At 4,000 rpm this centrifuge rotor carries eight removable tube sleeves, each pulling outward with 400 N, and sometimes only two of them are loaded. From the centre of the hub's lower face: the metal hub is 24 mm across and 38 mm high, knurled where the rotor grips it, with a groove 21 mm across at 19 to 23 mm, and its lowest 10.2 mm must stay free for a drive slot; a knob with a 14 mm foot clamps on its top. The sleeves lean 35 degrees, their tips out at a radius of 102 mm and 44 mm below the datum; 97 mm up from the tip each has a 25.4 mm collar, and below it a body of 21.8 mm that tapers to 20.5 mm at 22 mm. A bowl of 116 mm radius surrounds it all. Users lift the rotor out and wipe it with ethanol; 3,000 a year.

Cutting this shape from aluminium would waste most of a large billet, so it is moulded in PA6-GF30 straight round the hub, whose groove keeps it from sliding off and whose knurl keeps it from turning.

A 30 mm neck round the hub gives a grip for lifting. From it a 4 mm dish runs square to the sleeves, with flat seats for their collars and 22 mm holes drilled after moulding. Below the dish a 4 mm skirt follows the sleeves' outer sides and takes their side load. Its rim turns at 101 mm, well inside the bowl.

With all places full the skirt carries 8 x 400 / 2π = 510 N on 4 x 75 mm, only 1.7 MPa, plus 2.4 MPa from its own spin. But the sleeves press on it at eight lines and bend it between them: taken as a free ring of 78 mm mean radius, it sees 0.066 x 400 x 78 = 2,060 N mm on 75 x 4² / 6 = 200 mm³, another 10 MPa. The total of 14 MPa is still far below the 100 MPa or so at which damp PA6-GF30 breaks. Two loaded places would pull it oval, so eight 2 mm webs between the sleeves tie it to the neck. That case still has to be tested. A 20 mm recess on top bares the hub, so the knob bears on metal.

The part in CadQuery (millimetres):

```python
"""Rotor."""

from math import radians, tan
import cadquery as cq

RIB_DRAFT = 0.6
PLACES, TUBE_LEAN, TIP_R, TUBE_Z = 8, 35, 102, 80  # 1825 x g at 4000 rpm
SLEEVE_D = 21.8
SEAT_HOLE = 22
SEAT_S = 97
ROTOR_WALL = 4
WEB_T, WEB_S = 2, 42
TUBE_CONE, SLEEVE_TAPER = 22, 0.66  # half a degree of draft
HUB_D = 24
HUB_Z = 124
HUB_H = 38
HUB_GROOVE = (19, 23)
GROOVE_D = 21
SLOT_H = 10.2
GATE_D = 20
GATE_T = 2
TUBE_AT = cq.Location((TIP_R, 0, TUBE_Z - HUB_Z), (0, 1, 0), -TUBE_LEAN)


def turned(*points):
    """A solid of revolution about z through (r, z), or (r, z, corner radius)."""
    outline = cq.Wire.makePolygon([cq.Vector(p[0], p[1], 0) for p in points], close=True)
    section = cq.Sketch().face(outline)
    for r, z, radius in (p for p in points if len(p) == 3):
        section = section.reset().vertices(cq.selectors.NearestToPointSelector((r, z, 0))).fillet(radius)
    return cq.Workplane("XZ").placeSketch(section.reset()).revolve(360, (0, 0, 0), (0, 1, 0))


def around(body, start=0):
    """Copies of a body at all places about z."""
    return cq.Workplane("XY").polarArray(0, start, 360, PLACES).eachpoint(lambda at: body.val().moved(at))


def beside_tube(s, t):
    x, _, z = (TUBE_AT * cq.Location((t, 0, s))).toTuple()[0]
    return x, z


def rotor_section():
    """Upper and lower outline of the rotor: a neck to lift it by, floor, dish square to the tubes, and the skirt that they lean on."""
    skirt, dish, hem, w, r = SEAT_HOLE / 2 + 0.2, SEAT_S + 0.3, TUBE_CONE + 1, ROTOR_WALL, HUB_D / 2
    inner, foot = beside_tube(dish, -16), SLOT_H + 2
    under = beside_tube(dish - w, -16 - w * tan(radians(TUBE_LEAN / 2)))
    rim, low = beside_tube(hem, skirt - SLEEVE_TAPER + w), beside_tube(hem - 1, skirt - SLEEVE_TAPER)
    upper = [(0, HUB_H + GATE_T), (r + 3, HUB_H + GATE_T, 1), (r + 3.15, inner[1], 1.5), (*inner, 3), (*beside_tube(dish, skirt + w), 2), rim, (rim[0] + 0.05, low[1])]
    lower = [low, beside_tube(dish - w, skirt), (*under, 7), (r + 3.2, under[1], 1.5), (r + 3, foot), (r, foot)]
    return upper, lower


def rotor_web():
    """Ties the skirt to the neck between two sleeves, and keeps it round under a part load."""
    neck, end, floor = HUB_D / 2 + 2, beside_tube(WEB_S, SEAT_HOLE / 2 + 1), beside_tube(SEAT_S - 2, -17)
    return (
        cq.Workplane("XY", origin=(0, 0, end[1] - 1))
        .center(TIP_R / 2, 0)
        .rect(TIP_R, WEB_T)
        .extrude(2 * HUB_H, taper=-RIB_DRAFT)
        .intersect(turned((neck, SLOT_H + 3), end, beside_tube(SEAT_S - 2, SEAT_HOLE / 2 + 1), floor, (neck, floor[1])))
    )


def rotor_moulding():
    upper, lower = rotor_section()
    (low, high), collar = HUB_GROOVE, SLEEVE_D / 2 + 1.9
    body = turned(*upper, *lower, (HUB_D / 2, low), (GROOVE_D / 2, low), (GROOVE_D / 2, high), (HUB_D / 2, high), (HUB_D / 2, HUB_H), (0, HUB_H))
    # flat seats for the sleeves' collars
    seat = turned((0, SEAT_S), (collar, SEAT_S), (collar + 3, SEAT_S + 3), (0, SEAT_S + 3))
    seat = cq.Workplane(obj=seat.val().moved(TUBE_AT))
    return body.union(around(rotor_web())).cut(around(seat, 180 / PLACES))


seat_hole = cq.Workplane("XY", origin=(0, 0, SEAT_S - ROTOR_WALL - 1)).circle(SEAT_HOLE / 2).extrude(ROTOR_WALL + 1)
seat_hole = cq.Workplane(obj=seat_hole.val().moved(TUBE_AT))
# the screw bears on the hub
gate = cq.Workplane("XY", origin=(0, 0, HUB_H)).circle(GATE_D / 2).extrude(GATE_T)

result = rotor_moulding().cut(around(seat_hole, 180 / PLACES)).cut(gate)
```
